A can opener's head rides on a 20 mm square stainless bar, with 2 mm corners, that slides up and down through the base. We need the bar's upper guide, which also stops the head at the bottom.

Heights are from the deck's top face. The deck is 2 mm sheet with a 25.6 mm square hole, corners 3 mm. Below it there is room for 29.4 mm square, with rounded corners, down to a ledge at -4.4. The head's flat foot must land at +1.5. The bar's lower guide, also 20.4 mm square, is at -66.

Cans are pushed against the guide's front. The rim above must then just clear wheel teeth that reach 12.6 mm from the bar's axis. A rim that stands closer is led out by a ramp on the front of the head's foot, which rises from the bar's face to 12 mm from the axis, and then by a cone under the teeth, 1 mm deep.

Cranking presses the bar sideways with up to 330 N, and the head can be dropped from full height. The bar is pulled right out for washing and put back by hand. It runs dry, among food and detergent. 4,000 a year.

Sliding dry on stainless, and taking knocks from the head, suits acetal, injection-moulded in black.

A 28.5 mm flange, 2 mm thick, sits under the deck. The space there is 2.4 mm high, so the collar is trapped without a fastener and keeps 0.4 mm of float. Its body is 25.5 mm square and fills the hole with 0.1 mm of play. The front face is therefore about 12.7 mm from the axis, just outside the teeth while the bar stands central. The bar's 0.2 mm of play a side can bring them about 0.1 mm past the face, and lean adds to that. With the same play at the lower guide, 67 mm further down, the bar can lean by 0.4 mm in 67. That brings the teeth about 0.8 mm past the face on a can 110 mm tall, and 1.2 mm on one of 180 mm, which is more than the cone's depth. The foot's ramp must then push the can out as the head comes down, before the cone does the rest; it starts 2.6 mm inside the teeth's reach, so it catches both rims.

The bore is 20.4 mm at the top and widens downward by 0.55 degrees a side, which frees the mould's core and keeps the close fit at the top. A 0.5 mm chamfer there leads the bar in and leaves a land about 2 mm wide for the head. The outside is drafted by 1 degree both ways from the top of the flange, where the mould parts.

The model, in FreeCAD:

```python
"""Guide collar. The bar's upper bearing and the head's buffer."""

import math

import FreeCAD as App
import Part
from FreeCAD import Vector

DRAFT = 1
BAR = 20
BAR_R = 2
GUIDE = BAR + 0.4
BASE_T = 2
COLLAR, COLLAR_H, COLLAR_R = 25.5, 1.5, 3  # a can that is pushed against the collar stands just clear of the teeth while the bar is central
COLLAR_FLANGE, COLLAR_FLANGE_T, COLLAR_LEAD, COLLAR_FLOAT = 28.5, 2, 0.5, 0.4
GUIDE_DRAFT = 0.55
COLLAR_Z = -BASE_T - COLLAR_FLOAT - COLLAR_FLANGE_T


def rounded_square(size, radius, z):
    c = size / 2 - radius
    corners = [
        Part.makeCircle(radius, Vector(x, y, z), Vector(0, 0, 1), start, start + 90)
        for x, y, start in ((c, c, 0), (-c, c, 90), (-c, -c, 180), (c, -c, 270))
    ]
    edges = []
    for i, corner in enumerate(corners):
        side = Part.makeLine(corners[i - 1].Vertexes[-1].Point, corner.Vertexes[0].Point)
        edges += [side, corner]
    return Part.Wire(edges)


def drafted_square(size, radius, z, height, draft):
    """A rounded square at z that narrows by the draft over the height; a negative height goes down."""
    inset = abs(height) * math.tan(math.radians(draft))
    start = rounded_square(size, radius, z)
    end = rounded_square(size - 2 * inset, radius - inset, z + height)
    return Part.makeLoft([start, end], True, True)


# the flange and the guide are drawn at their top and extruded downwards
flange = drafted_square(COLLAR_FLANGE, COLLAR_R + 1, COLLAR_Z + COLLAR_FLANGE_T, -COLLAR_FLANGE_T, DRAFT)
guide = drafted_square(GUIDE, BAR_R, COLLAR_H, COLLAR_Z - COLLAR_H, -GUIDE_DRAFT)
collar = drafted_square(
    COLLAR, COLLAR_R, COLLAR_Z + COLLAR_FLANGE_T, COLLAR_H - COLLAR_Z - COLLAR_FLANGE_T, DRAFT
)
collar = collar.fuse(flange).cut(guide)

top = max(collar.Faces, key=lambda face: face.CenterOfMass.z)
lead_edges = [edge for wire in top.Wires if not wire.isSame(top.OuterWire) for edge in wire.Edges]
collar = collar.makeChamfer(COLLAR_LEAD, lead_edges)

result = collar
Part.show(result)
```
